Liquid CO2 at about 60 bar reaches a dryer by a hose from a cylinder, and this fitting joins the hose to the machine's inlet. The hose has a G1/4 union nut and a nose with a 60° cone (BS 5200). The machine offers an Rp1/4 port in stainless steel, with 11 mm of thread. Behind it lies a loose filter element, whose 7 mm wide tab ends 11.2 mm inside the port's mouth; the fitting must keep it from sliding out without clamping it. All the gas is filtered after this point. Operators undo the hose at each change of cylinder, and the fitting must not turn with it. Yearly need: 40.

Everything here lies on one axis, so it is turned in one piece from 14 mm hexagon bar, just larger than both threads. Brass C360 cuts freely and doesn't gall in the stainless port; as the filter comes after it, it needn't be as clean as the parts beyond.

The inner end is an R1/4 taper, sealed in its thread. It normally enters 7.5 mm, and 9.7 if screwed in to the end of its thread, so the filter's tab always keeps at least 1.5 mm of play. The 4.6 mm passage is too narrow for the tab to follow.

The outer end has 11.5 mm of G1/4 thread and a 60° seat, 10.4 mm wide at its mouth, for the hose's nose. Six millimetres of hexagon between the threads take a spanner while the hose nut is turned. At the Ø11 necks the wall is 3.2 mm thick; at 60 bar it sees under 10 MPa.

The part in OpenSCAD (millimetres):

```openscad
// Hose adapter.

$fn = 96;

R_1_4 = 13.157;
PIPE_TAPER = 1 / 16;
G_1_4 = 13.157;
UNDERCUT = [11, 2.5];  // G1/4 thread relief: diameter and width
PASSAGE = 4.6;
ADAPTER_IN = 7.5;
ADAPTER_OUT = 2.2;
ADAPTER_L = 26;
ADAPTER_AF = 14;
ADAPTER_HEX = [6, 12];
GAUGE_L = 6;           // ISO 7-1: from an R1/4 stud's end to its full size
HOSE_CONE = [10.4, 60];  // BS 5200: mouth and angle of a G1/4 hose seat
ADAPTER_THREAD = [ADAPTER_HEX[1] + UNDERCUT[1], ADAPTER_L];
eps = 0.01;

module bore(d, z0, z1) {
    translate([0, 0, z0 - eps])
        cylinder(d = d, h = z1 - z0 + 2 * eps);
}

module hexagon(flats, z0, z1) {
    translate([0, 0, z0])
        cylinder(r = flats / 2 / cos(30), h = z1 - z0, $fn = 6);
}

// The profile [r, z], revolved about z.
module turned(points) {
    rotate_extrude()
        polygon(points);
}

// Profile along a hexagon, whose corners it bevels at 30 degrees from the diameter of its face.
function spanner_flats(flats, z0, z1) =
    let (
        r = (flats - 1) / 2,
        beyond = 0.6 * flats,
        bevel = (beyond - r) * tan(30)
    )
    [[r, z0], [beyond, z0 + bevel], [beyond, z1 - bevel], [r, z1]];

// The profile, turned on a hexagon bar.
module from_hexagon(flats, points) {
    intersection() {
        turned(points);
        hexagon(flats, points[0][1] - 1, points[len(points) - 1][1] + 1);
    }
}

// Radius of the R1/4 stud, from the mouth of its port.
function adapter_taper(z) = (R_1_4 + (z + ADAPTER_IN - GAUGE_L) * PIPE_TAPER) / 2;

r = G_1_4 / 2;
neck = UNDERCUT[0] / 2;
start = ADAPTER_THREAD[0];
end = ADAPTER_THREAD[1];
taper = [for (z = [1 - ADAPTER_IN, ADAPTER_OUT]) [adapter_taper(z), z]];
mouth = HOSE_CONE[0];
angle = HOSE_CONE[1];

difference() {
    from_hexagon(ADAPTER_AF, [
        [0, -ADAPTER_IN],
        [neck, -ADAPTER_IN],
        each taper,
        [neck, ADAPTER_OUT],
        [neck, ADAPTER_HEX[0]],
        each spanner_flats(ADAPTER_AF, ADAPTER_HEX[0], ADAPTER_HEX[1]),
        [neck, ADAPTER_HEX[1]],
        [neck, start],
        [r, start],
        [r, end - 0.8],
        [r - 0.8, end],
        [0, end]
    ]);
    bore(PASSAGE, -ADAPTER_IN, ADAPTER_L);
    // BS 5200 G1/4: the seat for the hose's nose
    turned([
        [0, end + eps],
        [mouth / 2, end + eps],
        [mouth / 2, end],
        [0, end - mouth / 2 / tan(angle / 2)]
    ]);
}
```
